A slide-in cooling module needs a carrier, 30,000 a year, that slides on a bay floor at z 2.2 in a room 63.2 mm wide and 68.8 high (x from the centreline, y from the face's back, z from its lower edge). At y 0 it holds the face, which is pulled with 150 N, and clears its 54.4 by 51.2 grille round z 39, a lamp at x −16, z 7, and 4.5 mm screw heads at x −1.75 and 19.75, z 5.8. M2.5 screws join it to a fan box (y 14 to 112) at x ±20.8, y 25.5 from above and x ±24, y 101.5 from below, and to a connector support at x ±13, y 145; spring contacts hook on along top and left at y 9.2, with legs 8 mm apart, and a 1 mm thick tie holds leads at y 126.

The carrier has to slide, hold the face square and stay open for the fan box, so it is a pan: floor, two low lips and a front wall with flanges on three sides. I use 1 mm DC01 from a progressive die, zinc-plated. The front wall is folded later on a brake, since the closed box could not leave the die.

At 62.6 by 68.2 mm it leaves 0.6 mm in the tightest bay. Two tabs on the top flange reach over the fan box for the upper screws. Countersinks 4.8 mm wide keep the six case screws' heads inside the sheet, so none scrapes the bay.

Half-sheared pegs, 1.8 mm across, locate the face for welding and the connector support for screwing. Notches through the front bend clear the lamp and let the handle's screws seat on the face itself. Slots in the top and left flanges take the contacts' hooks. The tie passes under a pad raised 1.3 mm, clear of the bay floor.

The part in CadQuery (millimetres):

```python
"""Tray."""

import cadquery as cq

T, BEND_R = 1, 0.8
FOLD = T + BEND_R  # from an outer face to where its bend begins
RELIEF = 0.6  # corner reliefs reach this far past a bend
SEAM = 0.4  # between tray and cover
WIDTH, BOTTOM, TOP = 62.6, 2.2, 70.4
HALF, FLOOR = WIDTH / 2, BOTTOM + T
FLAT = HALF - FOLD  # half of the flat between the side bends
FAN_Z = 39
FACE_T = 1.2
WINDOW_W = 55
WINDOW_H = 51.8
WINDOW_D = 59.4
LAMP_AT = (-16, 7)
HANDLE_X = 9
HANDLE_Z = 5.8
HANDLE_SPAN = 21.5
HANDLE_AT = [(HANDLE_X + s * HANDLE_SPAN / 2, HANDLE_Z) for s in (-1, 1)]
FINGER_PITCH = 4.75
TOP_FINGERS = 11
SIDE_FINGERS = 13
FINGER_FOOT = 3.8
STRIP_Y, SIDE_STRIP_Z = 9.2, 36
HOOK_SLOT_L, HOOK_SLOT_W = 5.2, 1.8
HOOK_SLOT_PITCH = 2 * FINGER_FOOT + HOOK_SLOT_W
TRAY_END, LIP_START, LIP_TOP = 154, 15, 9
COLLAR_END, SIDE_END = 20.2, 13.6
TAB_X, TAB_W, TAB_END, TAB_R, TAB_SCREW_Y = 20.8, 11.6, 31, 1.5, 25.5
NOTCHES = [(LAMP_AT[0], 8, 11), *[(x, 5.6, 8.6) for x, _ in HANDLE_AT]]  # x, width and top of the notches through the front bend
NOTCH_END = 3.4
FACE_PEGS = [(s * 25.5, 60) for s in (-1, 1)]  # they locate the faceplate for welding
PAD_Y, PAD_W, PAD_L, PAD_R, PAD_H = 126, 9, 6.5, 1, 1.3  # the tie's anchor is a slotted pad for a bridge lance
TIE_SLOT_W, TIE_SLOT_L, TIE_SLOT_PITCH = 2, 3.5, 4.6
CASE_HOLE = 3.4
CASE_SINK = 4.8
LUG_LOW = 19.5
FOOT_Y = 101.5
FOOT_SCREW_X = 24
BRACKET_SCREW_X = 13
BRACKET_SCREW_Y = 145
PEG_X = 19.4
PEG_D = 1.8
PEG_H = 0.5
TAB_SCREWS = [(s * TAB_X, TAB_SCREW_Y) for s in (-1, 1)]
FOOT_SCREWS = [(s * FOOT_SCREW_X, FOOT_Y) for s in (-1, 1)]
BRACKET_SCREWS = [(s * BRACKET_SCREW_X, BRACKET_SCREW_Y) for s in (-1, 1)]
PEGS = [(s * PEG_X, BRACKET_SCREW_Y) for s in (-1, 1)]


def span(plane, offset, u0, u1, v0, v1, thickness=T):
    """A rectangular plate between two pairs of limits."""
    return (
        cq.Workplane(plane)
        .workplane(offset=offset)
        .moveTo((u0 + u1) / 2, (v0 + v1) / 2)
        .rect(u1 - u0, v1 - v0)
        .extrude(thickness)
    )


def folded(workplane, width, depth):
    """The section of a sheet bent to a channel: its back lies on the x axis, its legs point along y."""
    half = width / 2
    return (
        workplane.moveTo(-half, depth)
        .lineTo(-half, FOLD)
        .tangentArcPoint((FOLD, -FOLD))
        .lineTo(half - FOLD, 0)
        .tangentArcPoint((FOLD, FOLD))
        .lineTo(half, depth)
        .lineTo(half - T, depth)
        .lineTo(half - T, FOLD)
        .tangentArcPoint((-BEND_R, -BEND_R))
        .lineTo(-half + FOLD, T)
        .tangentArcPoint((-BEND_R, BEND_R))
        .lineTo(-half + T, depth)
        .close()
    )


def window():
    """The air opening: a circle with four flats."""
    plane = cq.Workplane("XZ", origin=(0, NOTCH_END, FAN_Z))
    flats = cq.Workplane("XZ", origin=(0, NOTCH_END, FAN_Z)).rect(WINDOW_W, WINDOW_H).extrude(NOTCH_END)
    return plane.circle(WINDOW_D / 2).extrude(NOTCH_END).intersect(flats)


def top_flange():
    """The flange with its two tabs and the top strip's slots."""
    flange = span("XY", TOP - T, -HALF, HALF, FOLD, COLLAR_END)
    for x, _ in TAB_SCREWS:
        flange = flange.union(span("XY", TOP - T, x - TAB_W / 2, x + TAB_W / 2, COLLAR_END, TAB_END))
    slots = (
        cq.Workplane("XY", origin=(0, STRIP_Y, TOP - T))
        .rarray(2 * FINGER_PITCH, HOOK_SLOT_PITCH, TOP_FINGERS // 2 + 1, 2)
        .rect(HOOK_SLOT_L, HOOK_SLOT_W)
        .extrude(T)
    )
    return flange.edges("|Z and >Y").fillet(TAB_R).cut(slots)


def side_flange(x, slotted):
    """The flange with the tongue that fills the cover's notch. Only the left one carries a strip."""
    flange = (
        span("YZ", x, FOLD, SIDE_END, FLOOR + SEAM, TOP - T - SEAM)
        .union(span("YZ", x, SIDE_END, COLLAR_END, FAN_Z - LUG_LOW + SEAM, FAN_Z + LUG_LOW - SEAM))
        .edges("|X and >Y")
        .fillet(T / 2)
    )
    if slotted:
        slots = (
            cq.Workplane("YZ", origin=(x, STRIP_Y, SIDE_STRIP_Z))
            .rarray(HOOK_SLOT_PITCH, 2 * FINGER_PITCH, 2, SIDE_FINGERS // 2 + 1)
            .rect(HOOK_SLOT_W, HOOK_SLOT_L)
            .extrude(T)
        )
        slot_end = STRIP_Y + (HOOK_SLOT_PITCH + HOOK_SLOT_W) / 2
        flange = flange.cut(slots).cut(span("YZ", x, SIDE_END, slot_end, SIDE_STRIP_Z + 4 * FINGER_PITCH, TOP))
    return flange


def embossing(z):
    """The pegs and the pad, as they rise from the floor's upper or lower face at z; the face's pegs rise forward from the front wall's front or back."""
    # half-sheared pegs
    pegs = cq.Workplane("XY", origin=(0, 0, z)).pushPoints(PEGS).circle(PEG_D / 2).extrude(PEG_H)
    face_pegs = cq.Workplane("XZ", origin=(0, FLOOR - z, 0)).pushPoints(FACE_PEGS).circle(PEG_D / 2).extrude(PEG_H)
    # embossed pad for the cable tie
    pad = (
        cq.Workplane("XY", origin=(0, PAD_Y, z - T / 2))
        .rect(PAD_W + 2 * PAD_H, PAD_L + 2 * PAD_H)
        .extrude(PAD_H + T / 2)
        .edges("|Z")
        .fillet(PAD_R + PAD_H)
        .faces(">Z")
        .edges()
        .chamfer(PAD_H)
    )
    return pegs.union(face_pegs).union(pad)


# front wall with the roots of the floor and the top flange
front = cq.Workplane(cq.Plane((0, 0, (BOTTOM + TOP) / 2), (0, 0, 1), (-1, 0, 0)))
tray = folded(front, TOP - BOTTOM, FOLD + T).extrude(FLAT - RELIEF, both=True)

# floor and lips
lips = cq.Workplane("XZ", origin=(0, TRAY_END, BOTTOM))
tray = (
    tray.union(span("XY", BOTTOM, -FLAT + RELIEF, FLAT - RELIEF, FOLD, LIP_START))
    .union(span("XY", BOTTOM, -HALF, HALF, FOLD, SIDE_END))
    .union(folded(lips, WIDTH, LIP_TOP - BOTTOM).extrude(TRAY_END - LIP_START))
)

# roots of the side flanges
roots = cq.Workplane("XY", origin=(0, 0, BOTTOM + FOLD + RELIEF))
tray = tray.union(folded(roots, WIDTH, FOLD + T).extrude(TOP - BOTTOM - 2 * (FOLD + RELIEF)))

tray = tray.union(top_flange()).union(side_flange(-HALF, True)).union(side_flange(HALF - T, False))

# the air opening, and notches that clear the lamp and the heads of the handle's screws
tray = tray.cut(window())
for x, width, top in NOTCHES:
    tray = tray.cut(span("XZ", -NOTCH_END, x - width / 2, x + width / 2, BOTTOM, top, NOTCH_END))

# countersunk screw holes, from above in the tabs and from below in the floor
tray = (
    tray.copyWorkplane(cq.Workplane("XY", origin=(0, 0, TOP)))
    .pushPoints(TAB_SCREWS)
    .cskHole(CASE_HOLE, CASE_SINK, 90, depth=FACE_T)
)
tray = (
    tray.copyWorkplane(cq.Workplane("YX", origin=(0, 0, BOTTOM)))
    .pushPoints([(y, x) for x, y in FOOT_SCREWS + BRACKET_SCREWS])
    .cskHole(CASE_HOLE, CASE_SINK, 90, depth=FACE_T)
)

tray = tray.union(embossing(FLOOR)).cut(embossing(BOTTOM))

tie_slots = (
    cq.Workplane("XY", origin=(0, PAD_Y, FLOOR))
    .rarray(TIE_SLOT_PITCH, 1, 2, 1)
    .rect(TIE_SLOT_W, TIE_SLOT_L)
    .extrude(2 * T, both=True)
)
result = tray.cut(tie_slots)
```
